Under a left wing, an opening for the aileron servo must be closed against the airflow and opened again for service. Measured from the wing root's leading edge, it runs from 65 to 109 mm aft and from 758.6 to 804 mm outboard, and its inboard end is the joint between two skins. The wing's lower face is curved along the chord and tapers outboard in straight lines, with a chord of about 178 mm here. A servo arm 2 mm thick and 6 mm wide comes down through the opening, 763.4 to 765.4 mm outboard; it turns about a shaft 94 mm aft, some 10 mm above the skin, by 20° one way and 15° the other. At its end, 22 mm from the shaft and below the skin, it bears a ball stud that reaches inboard to 757.8 mm, and the aileron's pushrod snaps on to the ball. The air at 28 m/s presses with up to 480 Pa. One is fitted to each of 120 aircraft a year.

480 Pa on this area is about 1.5 N, so tape round the edge holds the cover, and it peels off for service. No screws have to go into a thin wing skin.

The cover has to follow the wing's curve and taper closely, and for so small a piece 120 a year doesn't pay for a forming tool. It is printed in resin, 1 mm thick, with its inner face 0.1 mm off the wing.

It measures 54 x 56.5 mm. That laps the opening by 5 mm fore, aft and outboard, and by 6 mm inboard, where it also covers the joint of the skins. The outer corners have a 5 mm radius, so the tape has no sharp point to lift from.

The arm swings in a slot from 84 to 103 mm aft and 757.4 to 766.2 mm outboard. At the skin the arm sweeps less than 9 mm to either side of its shaft, so it stays clear. The slot reaches so far inboard for the ball stud: once the pushrod is snapped off, the cover comes down over arm and stud, with 0.4 mm to spare at the ball.

The part in build123d (millimetres):

```python
"""Left servo cover."""

import functools
import math
from collections import namedtuple
from build123d import *

Panel = namedtuple("Panel", "span chord tip_chord sweep thick tip_thick camber wall inset hinge")
WING = Panel(1308, 220, 148, 24, 0.135, 0.12, 0.02, 1.1, 1.29, 134)
TRAILING = 0.7  # half the trailing edge's thickness
DIHEDRAL, STUB_Y = 2.8, 108
WING_AT = Location((299, STUB_Y, 144.6), (DIHEDRAL, -2, 0))
RIBS = (0, 110, 220, 400, 580, 754, 940, 1120, 1304)
AILERON_RIB = 5
HINGE_RIB_T = 9
SKIN_JOINT = RIBS[AILERON_RIB] + HINGE_RIB_T / 2
SERVO_WELL = ((65, 109), (SKIN_JOINT, 804))
HORN_T = 2
Linkage = namedtuple("Linkage", "panel hinge servo tilt y side rod")  # hinge and servo: x, z; y: where the surface begins; side: where the ball links lie
AILERON_LINK = Linkage(WING_AT, (WING.hinge, 2.5), (94, 2.2), 3, 763.4, -1, 28)
CUT, KEEP = Mode.SUBTRACT, Mode.INTERSECT
X = Vector(1, 0, 0)


def patch(us, vs, r=0, mode=CUT):
    """A rectangle of a sketch, by its edges."""
    with Locations((sum(us) / 2, sum(vs) / 2)):
        size = abs(us[1] - us[0]), abs(vs[1] - vs[0])
        RectangleRounded(*size, r, mode=mode) if r else Rectangle(*size, mode=mode)


def airfoil(chord, thick, camber, side, inset=0, end=1.0, count=11):
    """(x, z) along the upper (side 1) or lower face of a NACA four-digit section, from the leading edge."""

    def point(s):
        half = 5 * thick * (0.2969 * s**0.5 - 0.126 * s - 0.3516 * s**2 + 0.2843 * s**3 - 0.1036 * s**4)
        line = camber * (s * (0.8 - s) / 0.16 if s < 0.4 else (0.2 + 0.8 * s - s * s) / 0.36)
        return Vector(chord * s, chord * (line + side * half) + side * TRAILING * s)

    points = [Vector(inset, 0)]
    for k in range(1, count + 1):
        s = end * (1 - math.cos(math.pi / 2 * k / count))
        way = (point(s + 1e-4) - point(s - 1e-4)).normalized()
        points.append(point(s) + Vector(way.Y, -way.X) * side * inset)
    return points


def panel_points(panel, y, side, inset=0, end=1.0, count=11):
    root = airfoil(panel.chord, panel.thick, panel.camber, side, inset, end, count)
    tip = airfoil(panel.tip_chord, panel.tip_thick, panel.camber, side, inset, end, count)
    return [a + (b + X * panel.sweep - a) * (y / panel.span) for a, b in zip(root, tip)]


def closed(curve, *corners):
    """A spline through the points of curve, closed over the corners by straight lines."""
    path = [curve[-1], *corners, curve[0]]
    return Wire([Edge.make_spline(curve, parameters=list(range(len(curve)))), *(Edge.make_line(a, b) for a, b in zip(path, path[1:]))])


def panel_section(panel, y, inset=0, end=1.0):
    return closed(panel_points(panel, y, 1, inset, end)[::-1] + panel_points(panel, y, -1, inset, end)[1:])


def station(y):
    """Stands a flat section across the span."""
    return Location(Plane.XZ.offset(-y))


@functools.cache
def panel_body(panel, start, stop, inset=0, end=1.0):
    return Solid.make_loft([station(y) * panel_section(panel, y, inset, end) for y in (start, stop)], ruled=True)


@functools.cache
def make_right_servo_cover():
    (x0, x1), (y0, y1) = SERVO_WELL
    with BuildPart() as cover:  # taped under the wing
        with BuildSketch():
            patch((x0 - 5, x1 + 5), (y0 - 6, y1 + 5), 5, Mode.ADD)
            patch((AILERON_LINK.servo[0] - 10, AILERON_LINK.servo[0] + 9), (AILERON_LINK.y - 6, AILERON_LINK.y + HORN_T + 0.8), 1)
        extrude(amount=-20)
        add(panel_body(WING, 740, 830, -1.1), mode=KEEP)
        add(panel_body(WING, 730, 840, -0.1), mode=CUT)
    return cover.part


piece = make_right_servo_cover()
plane = Plane.XZ

with BuildPart() as other:
    add(piece.mirror(plane))

result = other.part
```
